Two places in each robot need the same small piece: it lets an M5 screw in a shaft's end pull a keyed part home along that shaft.

In the first place a steel hub, with a keyway 5 mm wide and 2.3 mm deep, sits on a Ø14 shaft. The piece bears on the hub's inner step, at the bottom of a Ø20 bore. In the second, an aluminium pulley sits on a Ø12 shaft, with 9 mm free in front of its web for this piece and the screw's head together. In both, the shaft ends 0.3 mm below the surface to be clamped. Allow for 5 kN from the screw, whose head is at least 8.5 mm across. The surroundings are dry or lightly greased. Yearly quantity: 800.

The hub's Ø20 bore sets the size: 19 mm outside drops in freely and still covers the Ø14 shaft hole with a useful ring. After the 0.3 mm edge chamfers, that ring runs from Ø14 to Ø18.4. Less the keyway it is about 100 mm², so 5 kN presses at 50 MPa.

The screw pulls in the middle while the piece is held at its rim. I make it 3 mm thick, in C45. Shear round an 8.5 mm head is then 5,000 / (π × 8.5 × 3) = 62 MPa. Bending is harder on it. With the force at the middle of the head's bearing ring, 3.65 mm from the axis, and the support at the middle of the hub's, 8.1 mm from it, the moment across a full diameter is 5,000 × (8.1 − 3.65) / π = 7,080 N mm. The steel there is 13.5 mm wide in all, and yields right through only if its yield strength is below 7,080 / (13.5 × 3² / 4) = 233 MPa. Even normalised C45 has about 305 MPa, so 3 mm holds by a factor of 1.3, though the edge of the hole may yield a little when the screw is first tightened. The thickness also leaves 6 mm for a screw head in front of the pulley.

The hole is 5.5 mm. Both faces are flat and both ends alike, so it cannot be fitted the wrong way round. It is turned from bar and blackened. Since the shaft stops 0.3 mm short, the piece clamps the keyed part and never bottoms on the shaft.

The model, in FreeCAD:

```python
"""End washer."""

import FreeCAD as App
import Part
from FreeCAD import Vector

CLEAR = {3: 3.4, 4: 4.5, 5: 5.5, 6: 6.6, 10: 11}
WASHER_T = 3
END_WASHER = 19


def ring(bore, outside, height, edge=0.3):
    body = Part.makeCylinder(outside / 2, height).cut(Part.makeCylinder(bore / 2, height))
    rims = [e for e in body.Edges if isinstance(e.Curve, Part.Circle)]
    return body.makeChamfer(edge, rims)


result = ring(CLEAR[5], END_WASHER, WASHER_T)
Part.show(result)
```
